A wood saw for small branches, folded into a pocket tool's handle beside a full-height wall. All sizes are from its axle, with the saw closed and its teeth down.

- Turns on a 3.97 mm barrel, in a place 1.5 mm wide.
- May reach 77.5 mm out, 6.6 mm above the axle and 5.5 mm below it, but only 5.2 mm below it from 20 to 29.5 mm out, where the lock's thumb pad comes up when pressed.
- Bears on a lug 12 mm out and 3 mm below when closed.
- Locked at 180° by a sprung tooth from below: 2.6 mm wide at the tip, 4° a side wider outward, tip 4.55 mm from the axle.
- A fingernail must get hold of it from the side away from the wall.
- Must not bind in the cut, and should cut on both strokes.
- 50 N at the tip, in wet conditions.
- 200,000 a year, at cutlery prices.

Bending teeth alternately sideways would keep the saw from binding, but there is no width to spare in a 1.5 mm place. Instead the body is ground 0.08 mm thinner on each face, so the 1.5 mm teeth cut a path for a 1.34 mm blade.

The 26 teeth are symmetrical, so they cut both ways. Their 2.1 mm pitch is wider than the sheet is thick, which lets them be blanked together with the outline. Their flanks are then ground at 60° to the face, from alternate sides tooth by tooth, which gives sharp outer corners.

The steel is stainless 420, hardened to 54 HRC before grinding. A 15.4 x 1.9 mm slot through the blade takes the nail.

The tang keeps its full thickness for the lock. 50 N at 73.7 mm puts about 730 N on the notch, or some 500 MPa on its flank.

The model, in CadQuery:

```python
"""Saw."""

from math import copysign, hypot, radians, sin, tan
import cadquery as cq

TANG_R, LOCK_R, FLAT_R, NOTCH_R, TOOTH_W, TOOTH_TAPER = 5.7, 4.55, 4.35, 3.9, 2.6, 4
ROOT_R = 0.5  # in the corners of the notch, below the tooth's reach


def flank(r):
    """Half the width of tooth and notch, at r from the axle."""
    return TOOTH_W / 2 + (r - LOCK_R) * tan(radians(TOOTH_TAPER))


AXLE = (87.5, 0.9)
BORE = 4
PIN = (75.5, -4.3)
TOOTH_X, AXLE_Y = AXLE[0] - PIN[0], AXLE[1] - PIN[1]
LUG_R = 2.2
BLADE_T = 2
THIN_T = 1.5
SPINE = 6.5
EDGE = -4.8
REST = LUG_R - AXLE_Y
NOTCH = [(flank(NOTCH_R), NOTCH_R, ROOT_R), (flank(SPINE + 1), SPINE + 1), (-flank(SPINE + 1), SPINE + 1), (-flank(NOTCH_R), NOTCH_R, ROOT_R)]
KICK = [(0, -FLAT_R), (6.5, -FLAT_R, 3), (TOOTH_X - 1.4, REST, 3), (TOOTH_X + 1.4, REST, 3)]
HEEL = (0, SPINE)
SAW_TEETH, SAW_PITCH, SAW_START, GULLET, FLEAM, SAW_RELIEF, SAW_GROUND = 26, 2.1, 17, -2.7, 60, 0.08, (10, -2.4)
SAW_LINE = [(SAW_START + i * SAW_PITCH / 2, EDGE if i % 2 else GULLET) for i in range(2 * SAW_TEETH)]
SAW = [*KICK, (16, -4.2, 0.4), *SAW_LINE, (74.8, -1, 1.2), (54.5, SPINE, 95), HEEL]
SAW_SLOT_AT, SAW_SLOT = (31, 3.7), (15.4, 1.9)
SAW_BEVELS = [(SAW_LINE[i:i + 2], -hand * THIN_T / 2, hand * FLEAM) for i in range(2 * SAW_TEETH - 1) for hand in [(-1) ** (i // 2)]]


def sheet():
    """A workplane on the underside of the blade."""
    return cq.Workplane("XY", origin=(0, 0, -THIN_T / 2))


def profile(corners):
    """A closed outline; a corner's third number is its radius."""
    points = [cq.Vector(c[0], c[1]) for c in corners]
    outline = sheet()
    for i, corner in enumerate(corners):
        point = start = points[i]
        radius = corner[2] if len(corner) > 2 else 0
        if radius:
            back = (points[i - 1] - point).normalized()
            ahead = (points[(i + 1) % len(points)] - point).normalized()
            half = back.getAngle(ahead) / 2
            start = point + back * (radius / tan(half))
            middle = point + (back + ahead).normalized() * (radius / sin(half) - radius)
            end = point + ahead * (radius / tan(half))
        outline = outline.lineTo(start.x, start.y) if i else outline.moveTo(start.x, start.y)
        if radius:
            outline = outline.threePointArc((middle.x, middle.y), (end.x, end.y))
    return outline.close()


def wedge(edge, z, angle):
    """What the wheel takes off along one edge."""
    (x0, y0), (x1, y1) = edge
    way = (x1 - x0, y1 - y0)
    slope, top = tan(radians(angle)), copysign(BLADE_T + 0.1, angle)
    return (
        cq.Workplane(cq.Plane(origin=(x0, y0, z), xDir=(-way[1], way[0], 0), normal=(*way, 0)))
        .polyline([(-0.05, -0.05 * slope), (top / slope, top), (-0.05, top)])
        .close()
        .extrude(hypot(*way))
    )


def blank(corners):
    """An implement's outline with its tang: a flat that biases it shut, a round rim, the lock notch and its heel."""
    below_flat = cq.Workplane("XY").box(2 * TANG_R, TANG_R, 2 * THIN_T).translate((0, -FLAT_R - TANG_R / 2, 0))
    return (
        sheet().circle(TANG_R).extrude(THIN_T)
        .cut(below_flat)
        .union(profile(corners).extrude(THIN_T))
        .cut(profile(NOTCH).extrude(THIN_T))
        .cut(sheet().circle(BORE / 2).extrude(THIN_T))
    )


saw = blank(SAW).cut(sheet().moveTo(*SAW_SLOT_AT).slot2D(*SAW_SLOT).extrude(THIN_T))

for side in (1, -1):  # thinner than its teeth, to run free
    ground = cq.Workplane("XY").box(70, 12, THIN_T, centered=(False, False, True))
    saw = saw.cut(ground.translate((*SAW_GROUND, side * (THIN_T - SAW_RELIEF))))

result = saw.cut(cq.Workplane("XY").newObject([wedge(*one).val() for one in SAW_BEVELS]))
```
